A pool robot's handle swings on two pivots. This part is the fixed half of one; it must also stop the swing at 60° each way.

Datum: centre of the pocket floor in the side shell, z outward, y up, mm. The pocket is 33 across. Its 4.2 thick floor has a 10 hole in the centre, 4.7 holes at y ±12, and slots 6.7 high at x ±12. The handle's hub faces it at z = 14.1. With the handle upright, the hub's two lugs lie at x ±6.9 to ±15.4; they are 7 wide and reach in to z = 10.8.

A pivot pin stands in the part from z = 7.5. Its end is 13.2 in diameter with flats 10.4 across, and a 4.2 mm screw holds it. A 200 N push on the grip puts 860 N on each lug and 100 N across the pin. Wet, sunny, 40,000 a year.

The stop load rules here: two lugs at 860 N make 20 N m that must reach the shell. PBT-GF30 is strong and hardly swells in water, so I mould the seat in it.

The disc is 32 mm across and 10.5 mm high, just below the handle's lugs. Two wedge-shaped lugs rise another 3.5 mm above and below the pin. Their flanks are angled to lie flat on the handle's lugs at 60°. Each has about 40 mm² at its root, so 860 N shears it at 22 MPa and, acting about 2 mm above the root and square to the slanting flank, bends it at some 60 MPa in the far corner.

Two 6.4 mm dowels carry the torque into the slots, about 840 N each, or 31 MPa of shear. The two screws from behind then only clamp. A 3 mm deep socket with two flats keeps the pin from turning, and its screw bites in a central boss that dips into the shell's hole. The back is hollow, to avoid thick sections.

The part in FreeCAD (millimetres):

```python
"""Pivot seat. Stands in the shell's pocket; z = 0 is the pocket's floor. Two lugs end the handle's swing, and two dowels pass that load to the shell."""

import math
import FreeCAD as App
import Part
from FreeCAD import Vector

DRAFT = 1
FINE_DRAFT = 0.6
PILOT = {2.9: 2.3, 3.5: 2.8, 4.2: 3.3}  # cored holes for thread-forming screws
SWING = 60
PAD_U = 161
SEAT_U = 171.5
HEEL_U = 175.2
HUB_D = 32
JOURNAL_END = 13.2
SEAT_SCREW_R = 12
DOWEL_D = 6.4
DOWEL_L = 4
LUG_IN, LUG_OUT, ARM_LUG = 7.7, 15.7, 3.5  # stop lugs, and half the width of an arm's; 200 N on the grip gives 860 N in each, 24 MPa in the arm's and about 60 in the seat's
KNOB_FLAT = 5.2  # half the distance across the pivot pin's two flats, which keep it from turning
Z = Vector(0, 0, 1)


def tan(degrees):
    return math.tan(math.radians(degrees))


def polar(r, degrees):
    return r * math.cos(math.radians(degrees)), r * math.sin(math.radians(degrees))


def pin(at, way, d, length, draft):
    """A round boss or core of diameter d at its root, that narrows by its draft."""
    return Part.makeCone(d / 2, d / 2 - length * tan(draft), length, Vector(*at), way)


def pilot(at, way, screw, depth):
    """A drafted hole for a thread-forming screw, to size where the screw grips."""
    return pin(at, way, PILOT[screw] + min(depth, 14) * tan(FINE_DRAFT), depth, FINE_DRAFT)


def tapered(points, z0, z1, draft):
    """A prism on a counterclockwise outline (x, y) at z0, that narrows toward z1 by its draft."""
    less = (z1 - z0) * tan(draft)
    root = [Vector(x, y, z0) for x, y in points]
    inward = [Z.cross((b - a).normalize()) for a, b in zip(root, root[1:] + root[:1])]
    tip = [
        p + (m + n) * (less / (1 + m.dot(n))) + Z * (z1 - z0)
        for p, m, n in zip(root, inward[-1:] + inward[:-1], inward)
    ]
    return Part.makeLoft([Part.makePolygon(w + w[:1]) for w in (root, tip)], True, True)


def block(x, y, z0, z1, draft=DRAFT):
    """A block or rib of half sizes x and y at z0, that narrows toward z1 by its draft."""
    return tapered([(-x, -y), (x, -y), (x, y), (-x, y)], z0, z1, draft)


def turned(*points):
    """A solid of revolution about z through points (r, z)."""
    outline = [Vector(x, 0, z) for x, z in points]
    return Part.Face(Part.makePolygon(outline + outline[:1])).revolve(Vector(0, 0, 0), Z, 360)


def paired(*shapes):
    """The shapes, and the same again half a turn about z."""
    return [shape.rotated(Vector(0, 0, 0), Z, angle) for shape in shapes for angle in (0, 180)]


r, top, journal, gap = HUB_D / 2, SEAT_U - PAD_U, JOURNAL_END / 2 + 0.1, 90 - SWING
flank = [polar(v, 90 - gap + math.degrees(math.asin(ARM_LUG / v))) for v in (LUG_IN, LUG_OUT)]  # lies flat on an arm's lug

seat = turned((r, 0), (r - 0.2, top), (journal + 0.4, top), (journal, top - 0.5), (journal, top - 3), (0, top - 3), (0, -3), (4.2, -3), (4.4, top - 5.2), (journal + 1.8, top - 5.2), (journal + 2, top - 2.2), (r - 2.2, top - 2.2), (r - 2, 0))
flats = [block(1.1, 3.8, 0, 3.2).translated(Vector(x, 0, top - 3.5)) for x in (-KNOB_FLAT - 1.2, KNOB_FLAT + 1.2)]
bosses = paired(
    pin((0, SEAT_SCREW_R, 0), Z, 6.4, top - 1, -DRAFT),
    pin((SEAT_SCREW_R, 0, -DOWEL_L), Z, DOWEL_D, DOWEL_L + top - 1, -FINE_DRAFT),
)
lugs = paired(
    tapered(flank + [(0, LUG_OUT)] + [(-x, y) for x, y in flank[::-1]], top - 0.5, top - 0.5 + HEEL_U - SEAT_U + 0.3, FINE_DRAFT)
)
seat = seat.fuse(flats + bosses + lugs).removeSplitter()

holes = paired(
    pilot((0, SEAT_SCREW_R, 0), Z, 3.5, top - 1.1),
    pilot((SEAT_SCREW_R, 0, -DOWEL_L), Z, 2.9, DOWEL_L + top - 2.2),
)
holes.append(pilot((0, 0, top - 3), -Z, 4.2, top + 1))
seat = seat.cut(holes).removeSplitter()

result = seat
Part.show(result)
```
